This compound gear is the second reduction in a toy robot's gearbox. It spins at up to 890 rpm on a 2 mm axle pin that itself turns slowly, and carries 13.5 mN m at stall. Heights are from the gearbox joint. Its driver, a nylon pinion of 11 teeth and module 0.5 with a profile shift of +0.35, lies 11 mm away between -3.0 and 0.7, and must be slowed 3 to 1. On that same second axis it drives a nylon wheel of 28 teeth and module 0.5 with a profile shift of -0.175, between 3.2 and 5.0. Both have a pressure angle of 20°. Below it is a 4.2 mm boss with its top at -1.55; above it the output gear starts at 5.6. Crown teeth pass 3.3 mm from the axle, with their tips at -1.98. The gearbox is greased and closed, and 40,000 of these gears are needed a year.

The neighbours set the tooth counts: 33 for 3 to 1, and 16 so that 16 and 28 teeth of module 0.5 also fit 11 mm. I mould both rows as one piece in acetal, which runs well against nylon and on a steel pin.

The wheel is 1.8 mm wide, from -1.4 to 0.4, so it clears the crown teeth by 0.58 mm and lies fully within its driver. The 16-tooth row goes straight on up to 5.0. Only its top 1.8 mm meshes. There the force is 13.5 / 4 = 3.4 N, and the root stress about 3.4 / (1.8 × 0.5 × 0.3) = 13 MPa.

A 3.6 mm collar tops it at 5.45. That leaves 0.15 mm under the output gear, and only a narrow ring can rub. The bore has 0.1 mm of play. The gate goes on the underside at radius 2.7, in the narrow ring between the boss and the passing crown teeth.

CAD program (CadQuery, mm):

```python
"""Second gear."""

from math import acos, cos, pi, radians, sin, tan
import cadquery as cq

PIN_D = 2
RUN = 0.1
MODULE, PRESSURE_ANGLE, BACKLASH, SHIFT = 0.5, 20, 0.1, 0.35  # the backlash comes off the wheels, so that the pinions keep their tips
TEETH = dict(motor=(9, 27), first=(11, 33), second=(16, 28), third=(11, 33))  # pinion and wheel of each stage
SECOND_Z, THIRD_Z, OUTPUT_Z, FACE_W, END_PLAY = -1.4, 3.2, 5.6, 1.8, 0.15  # undersides of the spur wheels
COLLAR_D = 3.6


def level(z):
    """The workplane at height z."""
    return cq.Workplane("XY", origin=(0, 0, z))


def half_tooth(teeth, shift, r):
    """Half the angle that an involute tooth takes at radius r, in radians. Pinions are shifted out, and wheels in."""
    alpha = radians(PRESSURE_ANGLE)
    there = acos(min(1, MODULE * teeth / 2 * cos(alpha) / r))
    thickness = MODULE * (pi / 2 + 2 * shift * tan(alpha)) - (BACKLASH if shift < 0 else 0)
    return thickness / (MODULE * teeth) + tan(alpha) - alpha - tan(there) + there


def spur(teeth, shift, z):
    """The outline of an involute wheel with rounded roots and a tooth on +X."""
    pitch = MODULE * teeth / 2
    root, tip = pitch + MODULE * (shift - 1.25), pitch + MODULE * (shift + 1)
    start, gullet = pitch * cos(radians(PRESSURE_ANGLE)), root + MODULE / 4
    radii = [start + (tip - start) * k / 3 for k in range(4)]
    polar = lambda r, a: (r * cos(a), r * sin(a))
    step = 2 * pi / teeth
    foot = half_tooth(teeth, shift, start)
    land = half_tooth(teeth, shift, tip)
    outline = level(z).moveTo(*polar(gullet, -foot))
    for k in range(teeth):
        a = step * k
        rising = [polar(r, a - half_tooth(teeth, shift, r)) for r in radii]
        falling = [polar(r, a + half_tooth(teeth, shift, r)) for r in reversed(radii)]
        outline = (
            outline.lineTo(*rising[0])
            .spline(rising[1:], includeCurrent=True)
            .threePointArc(polar(tip, a), polar(tip, a + land))
            .spline(falling[1:], includeCurrent=True)
            .lineTo(*polar(gullet, a + foot))
            .threePointArc(polar(root, a + step / 2), polar(gullet, a + step - foot))
        )
    return outline.close()


def make_second_gear():
    wheel = spur(TEETH["first"][1], -SHIFT, SECOND_Z).extrude(FACE_W)
    pinion = spur(TEETH["second"][0], SHIFT / 2, SECOND_Z + FACE_W).extrude(THIRD_Z - SECOND_Z)
    collar = level(THIRD_Z + FACE_W).circle(COLLAR_D / 2).extrude(OUTPUT_Z - END_PLAY - THIRD_Z - FACE_W)
    bore = level(SECOND_Z).circle((PIN_D + RUN) / 2).extrude(OUTPUT_Z - SECOND_Z)
    return wheel.union(pinion).union(collar).cut(bore)


result = make_second_gear()
```
